Needed: 100 a year of the upright that holds a ball screw's fixed bearing unit on a stage's base. Heights are from the base, widths from the centreline.

- Bearing unit: axis at height 20, spigot 20 across and 10.5 long, 26 mm square flange on the motor's side, four M3 screws on a 26 circle at 45°. The carriage's rubber buffer lands on the spigot's end, which must stand free.
- Base: M4 threads at ±15, reached only from above; two holes for 3 mm dowels at ±9.5, 3.5 deep.
- The screw must lie parallel to the guide rail within about 0.02 over 20 mm of travel.
- Load along the screw: 340 N toward the motor, 270 N away from it.
- Room: 45 wide. A moving link passes at height 41.

Thickness is the main decision. The spigot is 10.5 mm long and has to stand proud, so I make the block 10 mm thick and leave 0.5 mm for the buffer to land on. The thrust tips the foot with 340 × 20 = 6.8 N m. Two M4 screws at about 2.5 kN each hold the foot, 9.2 mm wide between its chamfers, closed to 5,000 × 9.2 / 6 = 7.7 N m.

The screws run down the full 33 mm height in plain 4.5 mm holes, with their heads on top. An 8 mm counterbore for the heads leaves 1 mm of wall on either side, but toward the upper flange threads only 15 − 4 − 9.2 − 1.5 = 0.3 mm, which a tap can break through. The plain holes leave 2 mm there. M4x40 screws go 7 mm into the base and reach height 37, 4 mm below the link. Two dowels pressed into the foot, 19 mm apart, set the direction: an error of 0.02 mm between them turns into about 0.02 mm over the travel. Milled 6061-T6 suits this, with the flange's face, the 20 mm seat and the foot cut in one clamping.

CAD program (OpenSCAD, mm):

```openscad
// Bearing block.

$fn = 96;

EDGE = 0.4;  // chamfer on the edges of milled pieces
LEAD_IN = 0.3;  // chamfer at the mouths of holes
CLEAR = 4.5;  // M4
DOWEL_IN = 5;
DOWEL_PRESS = 2.98;
HEIGHT = 51;
BASE_T = 10;
REBATE = 1;
PLATE_T = 10;
FOOT_Z = BASE_T - REBATE;
PLATE_H = HEIGHT - FOOT_Z;
AXIS_Z = FOOT_Z + PLATE_H / 2;
BEARING_BLOCK_W = 40;
BEARING_BLOCK_H = 33;
BEARING_SCREW_Y = 15;
BEARING_DOWEL_Y = 9.5;
SPIGOT_D = 20;
SUPPORT_PCD = 26;
SUPPORT_HOLES = [for (a = [45, 135, 225, 315]) SUPPORT_PCD / 2 * [cos(a), sin(a)]];
SIDES = [-1, 1];
eps = 0.01;

// A milled block standing on z = 0, chamfered all round.
module bar(length, width, height) {
    x = length / 2;
    y = width / 2;

    module outline() {
        polygon([
            [x, y - EDGE], [x - EDGE, y], [EDGE - x, y], [-x, y - EDGE],
            [-x, EDGE - y], [EDGE - x, -y], [x - EDGE, -y], [x, EDGE - y]
        ]);
    }

    hull() {
        linear_extrude(height) offset(delta = -EDGE) outline();
        translate([0, 0, EDGE]) linear_extrude(height - 2 * EDGE) outline();
    }
}

// Chamfer at the mouth of a hole that goes down from z = 0.
module mouth(d) {
    translate([0, 0, -LEAD_IN])
        cylinder(h = LEAD_IN + eps, r1 = d / 2, r2 = d / 2 + LEAD_IN + eps);
}

// A hole that goes down from z = 0, chamfered at its mouth.
module drill(d, depth, through = false) {
    bottom = depth + (through ? eps : 0);
    translate([0, 0, -bottom]) cylinder(h = bottom + eps, d = d);
    mouth(d);
}

// A hole through the plate along x, chamfered at both mouths.
module plate_hole(d) {
    translate([-PLATE_T / 2, 0, 0]) rotate([0, -90, 0]) drill(d, PLATE_T, through = true);
    translate([PLATE_T / 2, 0, 0]) rotate([0, 90, 0]) mouth(d);
}

// A reamed hole, with the deeper drill that goes before the reamer.
module ream(d, depth) {
    drill(d, depth);
    translate([0, 0, -depth - 0.6]) cylinder(h = depth + 0.6, d = round(d) - 0.2);
}

difference() {
    bar(PLATE_T, BEARING_BLOCK_W, BEARING_BLOCK_H);

    // FK5 seat
    translate([0, 0, AXIS_Z - BASE_T]) {
        plate_hole(SPIGOT_D);
        // support screws
        for (p = SUPPORT_HOLES)
            translate([0, p[0], p[1]]) plate_hole(3);
    }

    for (s = SIDES) {
        // M4x40 with their heads on top, as counterbores would come within 0.3 of the upper support screws' threads
        translate([0, s * BEARING_SCREW_Y, BEARING_BLOCK_H])
            drill(CLEAR, BEARING_BLOCK_H, through = true);

        // foot dowels
        translate([0, s * BEARING_DOWEL_Y, 0])
            rotate([180, 0, 0]) ream(DOWEL_PRESS, DOWEL_IN);
    }
}
```
